Between a gearmotor and a rover's wheel we need a short shaft that carries the wheel, so that the gearhead gives torque only. Measure inward from the wheel's middle plane, where the hub seats. The hub has a socket 4.2 mm deep and 24.3 mm across with three flats 9.15 mm from the axis, and three M3 clearance holes on a 17.5 mm circle between them. A cap with a 14.6 mm bore, screwed onto the fixed housing at 1 mm pitch, holds the bearings in; it starts at 5, with a felt seal of 13.2 mm bore at 6.4 to 8. Two bearings of 12 mm bore lie at 10 to 15 and 21 to 26. The gearhead's 6 mm shaft, with a flat 2.5 mm from its axis, reaches out to 16; its screw heads stand at 29. Loads are 3 N m and up to 540 N on the wheel. It must come off again for repairs. Twenty a year.

Torque enters through a 6 mm shaft, and that end decides the material. If its flat alone took 3 N m, the edge pressure would be about 270 MPa, roughly where 6061 yields. 42CrMo4 yields at 700. In normal use retaining compound in the D bore's 0.04 mm of play carries the torque.

The 12 mm journal runs through both bearings, with a circlip groove behind the inner one and a 14 mm land for the felt. At the outer bearing's middle, 540 N x 12.5 mm / 152 mm³ gives 44 MPa.

The flange is 24 mm across and 4.5 mm thick. Its three flats drive the wheel, so the M3 screws only clamp. The outer end has an M8 thread: a screw there pushes a pin against the gearhead's shaft and draws the warmed mount off. The cap holds the bearings, and they hold the mount, so the cap is first backed off half a turn, to the flange 0.5 mm away. Then the screw is driven in and the cap backed off by turns until the cap is free; against a tight cap the screw would load the gearhead.

Journal, land and flange are turned in one chucking, and the D bore is broached.

CAD program (FreeCAD, mm):

```python
"""Wheel mount. Runs in the two bearings; its D bore is bonded on the gearhead's shaft and takes the torque, and the flats of its flange give it to the wheel.

z runs outward from the rover's middle; the wheel's middle plane, where the hub seats, is at z = 102.
"""

import math
import FreeCAD as App
import Part
from FreeCAD import Vector

TRACK = 204
TAP_DRILL = {2: 1.6, 3: 2.5, 4: 3.3, 5: 4.2, 8: 6.8}
SHAFT_D = 6
SHAFT_FLAT = 2.5
BEARING_BORE = 12
BEARING_W = 5
BEARING_AT = 76
SPACER_L = 6
BEARINGS_END = BEARING_AT + 2 * BEARING_W + SPACER_L
SPINDLE_AT, SEAL_D, SPINDLE_FLANGE_D, SPINDLE_FLANGE_AT = 73.7, 14, 24, 97.5
CLIP_GROOVE_D, CLIP_GROOVE_W = 11.5, 1.1  # DIN 471, 12 x 1
DRIVE_BORE_END, DRIVE_PLAY = 87, 0.04  # retaining compound fills the play: 4.5 MPa of its 25 at 3 N m
JACK_THREAD, JACK_DEPTH = 8, 10  # a screw in this thread presses a 5 mm pin on the shaft's tip, and draws the warmed mount off
WHEEL_PCD, WHEEL_SCREWS = 17.5, 3
DRIVE_FLAT = 9  # three flats on the wheel mount's flange, between the screws, carry the torque: 13 MPa on the wheel at 3 N m


def sin(angle):
    return math.sin(math.radians(angle))


def cos(angle):
    return math.cos(math.radians(angle))


def circle_points(diameter, count, start=90):
    return [(diameter / 2 * cos(start + 360 * k / count), diameter / 2 * sin(start + 360 * k / count)) for k in range(count)]


def half_section(points):
    """A face of (radius, z) points, to revolve about z."""
    corners = [Vector(-radius, 0, z) for radius, z in points]
    return Part.Face(Part.makePolygon(corners + corners[:1]))


def wheel_screws():
    return circle_points(WHEEL_PCD, WHEEL_SCREWS, 0)


def shaft_section(play=0.0):
    """The gearhead's 6 mm shaft at its flat."""
    radius, y = (SHAFT_D + play) / 2, SHAFT_FLAT + play / 2
    x = math.sqrt(radius ** 2 - y ** 2)
    left, right = Vector(-x, y, 0), Vector(x, y, 0)
    arc = Part.Arc(left, Vector(0, -radius, 0), right).toShape()
    flat = Part.LineSegment(right, left).toShape()
    return Part.Face(Part.Wire([arc, flat]))


r, flange, groove, face = BEARING_BORE / 2, SPINDLE_FLANGE_D / 2, CLIP_GROOVE_D / 2, TRACK / 2
mount = half_section([
    (0, SPINDLE_AT), (r - 0.3, SPINDLE_AT), (r, SPINDLE_AT + 0.3), (r, BEARING_AT - CLIP_GROOVE_W), (groove, BEARING_AT - CLIP_GROOVE_W), (groove, BEARING_AT),
    (r, BEARING_AT), (r, BEARINGS_END), (SEAL_D / 2 - 0.3, BEARINGS_END), (SEAL_D / 2, BEARINGS_END + 0.3), (SEAL_D / 2, SPINDLE_FLANGE_AT),
    (flange, SPINDLE_FLANGE_AT), (flange, face - 0.4), (flange - 0.4, face), (0, face)]).revolve(Vector(0, 0, 0), Vector(0, 0, 1), 360)

# The wheel mount's flange, with a flat between each two screws.
corners = [Vector(x, y, 0) for x, y in circle_points(2 * DRIVE_FLAT / cos(180 / WHEEL_SCREWS), WHEEL_SCREWS, 0)]
flats = Part.Face(Part.makePolygon(corners + corners[:1])).extrude(Vector(0, 0, face + 1))
mount = mount.common(flats)

mount = mount.cut(Part.makeCylinder(TAP_DRILL[JACK_THREAD] / 2, face - DRIVE_BORE_END, Vector(0, 0, DRIVE_BORE_END)))
mount = mount.cut(Part.makeCylinder(JACK_THREAD / 2, JACK_DEPTH, Vector(0, 0, face - JACK_DEPTH)))
mount = mount.cut(shaft_section(DRIVE_PLAY).extrude(Vector(0, 0, DRIVE_BORE_END)))
for x, y in wheel_screws():
    mount = mount.cut(Part.makeCylinder(3 / 2, face - SPINDLE_FLANGE_AT, Vector(x, y, SPINDLE_FLANGE_AT)))

result = mount.removeSplitter()
Part.show(result)
```
